- A layer of the toothed cups that carry magnetic flux on a stepper motor's rotor. There are four cups, each 10.5 mm long: 20 of these layers and one end layer, which is pierced through at the pegs' places and takes the last pegs without letting them stand out.
- Around it: a 36 mm stator bore with teeth at 7.2° pitch. The finished air gap is 0.08 mm.
- Two cups must stand half a tooth pitch, 3.6°, from the other two. Tooling allows only one tooth pattern.
- Shaft seat: 10.46 mm with knurl crests at 10.56 mm, and a flat 4.7 mm from the axis.
- Torque: 2.3 N m over the four cups.
- Ring magnets, 34 mm outside and 10.8 mm inside, lie flat against the cups.
- Each cup is handled as a unit before it is pressed on.
- Eight million layers a year.

One pattern has to serve both tooth positions. The bore therefore has a flat 4.7 mm from the axis, and the 50 teeth are set a quarter pitch off it. Turn a cup over and its teeth move from a quarter pitch on one side to a quarter on the other: half a pitch, 3.6°.

The sheet is 0.5 mm M400-50A, stamped in a progressive die. Once ground, the tooth gaps are 1.38 mm wide and narrow inward by 15° a side, so the teeth broaden from tips of about 0.87 mm and saturate only there.

The 10.5 mm bore slips over the turned seat and is 0.06 mm tight on the knurl. Held between 10.475 and 10.52 mm, it never runs loose. Every layer thus takes its own small share of the torque.

Five pegs, 1.52 mm in 1.5 mm pits, hold a cup together until pressing. The outside is ground to 35.84 mm on the shaft's journals, which makes the narrow gap possible. A layer stamped to that size would leave nothing to grind, and truing it would open the gap beyond 0.08 mm: the die therefore cuts the outside at 36.04 mm, for 0.1 mm of stock a side. Each cup is ground whole, so the end layer's designer is asked for the same 36.04 mm.

The model, in FreeCAD:

```python
"""Rotor lamination as stamped, its outside with the stock that is ground off on the shaft's journals."""

from math import cos, radians, sin, sqrt, tan

import FreeCAD as App
import Part
from FreeCAD import Vector

SHEET = 0.5
BORE = 36
AIR_GAP = 0.08
GRIND_STOCK = 0.1  # a side
ROTOR_TEETH = 50
TOOTH_GAP, TOOTH_FLANK, ROOT_R = 1.38, 15, 0.6  # the teeth widen toward their roots, so that only their tips saturate
PEG_D, PEG_TIGHT, PEG_H = 1.5, 0.02, 0.3  # half-sheared interlocks; the same punches pierce the end sheets, so the patterns agree
ROTOR_PEG_R = 11
ROTOR_PEGS = 5
CUP_BORE = 10.5
KEY_FLAT = 4.7
TOOTH_PITCH = 360 / ROTOR_TEETH
ROTOR_D = BORE - 2 * AIR_GAP  # as ground; the tooth gaps are set from here, so that grinding leaves them at their width
Z = Vector(0, 0, 1)
ROTOR_PEG_PLACES = [App.Rotation(Z, k * 360 / ROTOR_PEGS).multVec(Vector(ROTOR_PEG_R, 0, 0)) for k in range(ROTOR_PEGS)]
ROTOR_GAP_ANGLES = [(k + 0.25) * TOOTH_PITCH for k in range(ROTOR_TEETH)]  # a quarter pitch off the flat


def gap_corners(beyond):
    """The vee between two teeth, which points along +X from their tips, and begins so far beyond them."""
    slope = tan(radians(TOOTH_FLANK))
    half = TOOTH_GAP / 2 + beyond * slope
    return [Vector(-beyond, -half, 0), Vector(TOOTH_GAP / 2 / slope, 0, 0), Vector(-beyond, half, 0)]


def tooth_gap():
    low, tip, high = gap_corners(SHEET)
    flank = radians(TOOTH_FLANK)
    root_x = tip.x - ROOT_R / sin(flank)  # centre of the root's radius
    root_low = Vector(root_x + ROOT_R * sin(flank), -ROOT_R * cos(flank), 0)
    root_high = Vector(root_low.x, -root_low.y, 0)
    return Part.Face(Part.Wire([
        Part.makeLine(low, root_low),
        Part.Arc(root_low, Vector(root_x + ROOT_R, 0, 0), root_high).toShape(),
        Part.makeLine(root_high, high),
        Part.makeLine(high, low),
    ]))


def rotor_outline():
    """The flat in the bore clocks each cup on the shaft: turned over, a cup has its teeth half a pitch on."""
    disc = Part.Face(Part.Wire(Part.makeCircle(ROTOR_D / 2 + GRIND_STOCK)))

    half_flat = sqrt((CUP_BORE / 2) ** 2 - KEY_FLAT ** 2)
    right, left = Vector(half_flat, -KEY_FLAT, 0), Vector(-half_flat, -KEY_FLAT, 0)
    bore = Part.Face(Part.Wire([
        Part.Arc(right, Vector(0, CUP_BORE / 2, 0), left).toShape(),
        Part.makeLine(left, right),
    ]))

    gap = tooth_gap()
    inward = App.Placement(Vector(ROTOR_D / 2, 0, 0), App.Rotation(Z, 180))
    gaps = [
        gap.transformed((App.Placement(Vector(), App.Rotation(Z, angle)) * inward).toMatrix())
        for angle in ROTOR_GAP_ANGLES
    ]
    return disc.cut([bore] + gaps).Faces[0]


outline = rotor_outline()
places = ROTOR_PEG_PLACES
pierced = False

sheet = outline.extrude(Vector(0, 0, SHEET))
sheet = sheet.cut([Part.makeCylinder(PEG_D / 2, SHEET if pierced else PEG_H, place) for place in places])
if not pierced:
    sheet = sheet.fuse([
        Part.makeCylinder((PEG_D + PEG_TIGHT) / 2, PEG_H, place + Vector(0, 0, SHEET)) for place in places
    ])

result = sheet.removeSplitter()
Part.show(result)
```
